We need a chain sheave for the head of a lifting mast, two per truck and 600 a year.

A leaf chain, 20 mm wide and 16 mm deep, passes over it through half a turn, with its centreline on a 60 mm radius. Each strand pulls 8.3 kN, so the sheave carries 16.6 kN. The chain moves at about 50 mm/s relative to the mast, back and forth by 1,480 mm in a full lift.

The sheave turns on a sealed double-row ball bearing, 30 x 62 x 23.8 mm, centred on the sheave's middle plane. Fixed hangers stand 18 mm to each side of that plane. Spacers hold the bearing's inner ring between them; its outer ring is yours to hold. The chain must not climb off if it goes slack for a moment. Indoor use, with chain oil about.

A leaf chain rides on the edges of its link plates, so the tread needs a hard surface. C45 turned from bar and induction hardened gives that, and 600 a year doesn't call for a forging.

The tread's diameter is 104 mm: 60 mm to the chain's centreline less half its depth. It is 24 mm wide, 2 mm more than the chain on each side. Rims 4 mm thick rise to 132 mm diameter, 14 mm above the tread and nearly the chain's whole depth, to keep a slack chain in its groove. Over the rims the sheave is 32 mm wide and clears each hanger by 2 mm.

The bearing's seat is ground 0.03 mm under 62, for a press fit, because the outer ring turns with the load standing still. A shoulder on one side sets the bearing central; a 1 mm chamfer on the other leads it in.

The part in CadQuery (millimetres):

```python
"""Sheave."""

import cadquery as cq

SEAT_FIT = 0.03  # the seat of a bearing's turning outer ring is this much under it
LEAD_IN = 1  # chamfer at the mouth of the bearing's seat
SHEAVE_D = 132
SHEAVE_TREAD = 104
SHEAVE_W = 32
SHEAVE_RIM = 4
SHEAVE_BORE = 62
SHEAVE_BEARING_W = 23.8


def turned(points):
    """Revolves a half section (radius, z) about z."""
    return cq.Workplane("XZ").polyline(points).close().revolve(360, (0, 0, 0), (0, 1, 0))


half, rim, tread, bore, seat = SHEAVE_W / 2, SHEAVE_D / 2, SHEAVE_TREAD / 2, (SHEAVE_BORE - SEAT_FIT) / 2, -SHEAVE_BEARING_W / 2
result = turned([(bore - 3, -half), (rim, -half), (rim, SHEAVE_RIM - half), (tread, SHEAVE_RIM - half), (tread, half - SHEAVE_RIM), (rim, half - SHEAVE_RIM), (rim, half),
                 (bore + LEAD_IN, half), (bore, half - LEAD_IN), (bore, seat), (bore - 3, seat)])
```
